Inside a robot's elbow four cables part at plugs, so that the forearm can be taken off. Something must hold the four sockets. Datum: the elbow's axis, x toward the forearm, y toward the service hatch, z up.

- Sockets: M14 × 1 threaded shank, hexagon 15 mm across flats. The plugs are Ø14.5, end 40 from the face that their sockets sit on, and are pulled toward +x.
- The cables leave for a hollow shaft at y = 0, z = 175 that begins at x = 116.
- Fixing: a machined seat at y = −50, from x = 41 to 83, with two M4 threads, 9 deep, at x = 62 and 75, z = 188.
- A motor's adjustable foot uses the same seat below z = 178, and the motor itself reaches z = 157.
- A stuck plug may be pulled with 100 N.
- 300 a year, in a closed, dry housing.

The seat faces the hatch, but the plugs must point along the forearm, so the bracket turns one corner: a foot on the seat and an upright that carries the sockets. Laser-cut S235 with one bend does that.

The sockets screw straight into the sheet, which saves nuts in a tight space. That asks for 4 mm, four turns of M14 × 1. They stand two by two at 18 mm pitch, which leaves 3.5 mm between plugs, on a 40 × 40 panel centred on y = 0, z = 183. With the panel at x = 42 the plugs end at 82, and 34 mm remain for the cables before the hollow shaft.

The strap between foot and panel is 16 wide, from z = 180 to 196, which clears the motor's foot. A 100 N pull on the farther sockets bends it with 100 × 55 / (16 × 4² / 6) = 129 MPa, well below yield. The panel's lower edge, at 163, clears the motor by 6 mm.

CAD program (CadQuery, mm):

```python
"""Plug bracket."""

import cadquery as cq

CLEAR = {3: 3.4, 4: 4.5, 5: 5.5, 6: 6.6, 8: 9, 10: 11, 12: 13.5}

BRACKET_SEAT_Y = -50
PLUG_BRACKET_BOLTS = [(62, 188), (75, 188)]
TAPPED_SHEET = 4
BRACKET_BEND = 4
PLUG_X = 42
PLUG_Z = 183
PLUG_PITCH = 18
PLUG_PANEL = 40
PLUG_STRAP = 16
PLUG_TOE = 81
PLUG_THREAD = 14

back, top = PLUG_X - TAPPED_SHEET, BRACKET_SEAT_Y + TAPPED_SHEET
middle = PLUG_BRACKET_BOLTS[0][1]

strap = (
    cq.Workplane("XY", origin=(0, 0, middle - PLUG_STRAP / 2))
    .polyline([(back, BRACKET_SEAT_Y), (PLUG_TOE, BRACKET_SEAT_Y), (PLUG_TOE, top), (PLUG_X, top), (PLUG_X, 0), (back, 0)])
    .close()
    .extrude(PLUG_STRAP)
)
strap = (
    strap.edges("|Z")
    .edges(cq.selectors.NearestToPointSelector((back, BRACKET_SEAT_Y, middle)))
    .fillet(BRACKET_BEND + TAPPED_SHEET)
)
strap = (
    strap.edges("|Z")
    .edges(cq.selectors.NearestToPointSelector((PLUG_X, top, middle)))
    .fillet(BRACKET_BEND)
)

panel = (
    cq.Workplane("YZ", origin=(back, 0, PLUG_Z))
    .rect(PLUG_PANEL, PLUG_PANEL)
    .extrude(TAPPED_SHEET)
    .edges("|X")
    .fillet(4)
)

bolts = (
    cq.Workplane("XZ", origin=(0, BRACKET_SEAT_Y, 0))
    .pushPoints(PLUG_BRACKET_BOLTS)
    .circle(CLEAR[4] / 2)
    .extrude(-TAPPED_SHEET)
)

sockets = (
    cq.Workplane("YZ", origin=(back - 1, 0, PLUG_Z))
    .rarray(PLUG_PITCH, PLUG_PITCH, 2, 2)
    .circle(PLUG_THREAD / 2)
    .extrude(TAPPED_SHEET + 2)
)

result = strap.union(panel).cut(bolts).cut(sockets)
```
